When a robot's lower arm swings past its range, a lug on it must hit something solid on the upright beside it. This part is that stop.

Datum: shoulder axis and the upright's collar face, mm. Angles start forward and rise upward.
- Collar: 208 across. A neck of 156 stands 20 out of it.
- Threads: six M8 on a circle of 190, from 30°, for screws of class 12.9. Three 12 mm dowels at radius 92, at 187°, 240° and 293°, stand 15 proud.
- Two elastic pads, 44 x 28 x 20, are glued on, centred at radius 108, 44 from the collar. The lug's flanks meet them at 185.5° and 304.5°.
- The arm's side passes 62 from the collar.
- Load on one pad: 15 kN at full torque, 45 kN in a run-on at full speed.
- 1,000 a year.

A 45 kN blow lands 44 mm away from the collar, so the stop needs a wide footing. I cast block and ring in one. A block screwed to a ring would put a second joint in the path of the blow. Ductile iron takes such a shock where grey iron might crack.

The ring is 210 by 160 mm and 20 thick, and slips over the neck. The block fills the lower sector between the two pads and stands 58 from the collar, 4 mm short of the arm. Its ends are set back by the pads' 20 mm, so the lug meets the pads at the given angles.

The six screws hold about 17 kN at the pad by friction. The dowels take the other 28 kN: 28 / 3 = 9 kN of push each and, with the twist, about 22 kN on the one nearest the pad, or 200 MPa in shear. Their holes are reamed 0.03 over size, so the ring slides on over all three. The screw heads are sunk, and stand on 11 mm of iron.

The model, in build123d:

```python
"""Buffer ring. Screwed and dowelled to the right upright's collar, in one with the block that carries the axis 2 buffers.

The z axis is the shoulder axis, x points forward and y up. The collar's face lies at z = -6, and the ring stands from it toward -z, where the arm is.
"""

import math
from build123d import *

def polar(radius, angle, centre=(0, 0)):
    return centre[0] + radius * math.cos(math.radians(angle)), centre[1] + radius * math.sin(math.radians(angle))


def bolt_circle(diameter, count, start=0, centre=(0, 0)):
    return [polar(diameter / 2, start + 360 * k / count, centre) for k in range(count)]


ARM_LEAN = 48  # the lower arm stands this far back from upright
ARM_SWING = (-100, 110)
OVERRUN = 0.5  # from the end of these ranges to the buffers
ORIGIN = (0, 0)
DRAFT = 1
PIN_SLIP = 0.03  # a reamed hole or a slot over the dowel or bush that is pressed into its mate
CLEAR = {3: 3.4, 4: 4.5, 5: 5.5, 6: 6.6, 8: 9, 10: 11}
COUNTERBORE = {3: 6.5, 4: 8, 5: 10, 6: 11, 8: 15, 10: 17}
OUTPUT_DOWEL_DEPTH = 16
STAND_HALF = 146  # from the middle to each upright
COLLAR_D, COLLAR_FACE, NECK_D, NECK_FACE = 208, -6, 156, -26
CARRIER_SCREWS, KEEPER_SCREWS = (bolt_circle(190, 6, 30 - turn) for turn in (0, ARM_LEAN))
LUG_WAY = 60
LUG_ANGLE = 30
BUFFER_R, BUFFER, BUFFER_FACE = 108, (44, 28, 20), -64
BUFFER_ENDS = {side: LUG_WAY + end + side * (OVERRUN + LUG_ANGLE / 2) for side, end in zip((-1, 1), ARM_SWING)}
BUFFER_DOWELS = [polar(92, a) for a in (187, 240, 293)]
ARM_HALF = 78


def wall_plane(at, z, way, lean=DRAFT):
    """A plane on an upright wall that faces that way and leans back by its draft."""
    return Plane(Pos(*at, z) * Rot(0, 0, way + 90) * Rot(90 - lean, 0, 0))


def buffer_seat(side, z=BUFFER_FACE + BUFFER[1] / 2):
    """Where a buffer lies on the stop block, for the arm's front (-1) or rear (1) end."""
    back = BUFFER[2] - (STAND_HALF + z - ARM_HALF) * math.tan(math.radians(DRAFT))
    return wall_plane(polar(back, BUFFER_ENDS[side] + side * 90, polar(BUFFER_R, BUFFER_ENDS[side])), z, BUFFER_ENDS[side] - side * 90, -DRAFT)


def disc(diameter, at=ORIGIN):
    return Face(Wire.make_circle(diameter / 2, Plane(origin=(*at, 0))))


def pad(face, start, end, draft=0, on=Plane.XY, mode=Mode.ADD):
    """Extrudes an outline from one height to another; with draft it narrows on its way."""
    solid = Solid.extrude(face.moved(Pos(0, 0, start)), (0, 0, end - start))
    if draft:
        walls = [f for f in solid.faces() if abs(f.normal_at().Z) < 0.5]
        solid = solid.draft(walls, Plane(origin=(0, 0, start), z_dir=(0, 0, end - start)), draft)
    add(solid.moved(on.location), mode=mode)


def holes(places, diameter, start, end, on=Plane.XY, mode=Mode.SUBTRACT):
    with Locations(*[on.location * Pos(*at, (start + end) / 2) for at in places]):
        Cylinder(diameter / 2, abs(end - start), mode=mode)


def buffer_ring_body():
    with BuildPart() as body:
        pad(disc(2 * BUFFER_R + BUFFER[0] + 6), COLLAR_FACE, BUFFER_FACE, DRAFT)
        for side in BUFFER_ENDS:
            split(bisect_by=buffer_seat(side), keep=Keep.BOTTOM)
        pad(disc(COLLAR_D + 2), COLLAR_FACE, NECK_FACE, DRAFT)
        pad(disc(NECK_D + 4), COLLAR_FACE, BUFFER_FACE, -DRAFT, mode=Mode.SUBTRACT)
    return body.part


with BuildPart() as ring:
    add(buffer_ring_body())
    holes(BUFFER_DOWELS, 12 + PIN_SLIP, COLLAR_FACE - OUTPUT_DOWEL_DEPTH, COLLAR_FACE)
    holes(CARRIER_SCREWS, CLEAR[8], BUFFER_FACE, COLLAR_FACE)
    holes(CARRIER_SCREWS, COUNTERBORE[8], BUFFER_FACE, NECK_FACE + 9)

result = ring.part
```
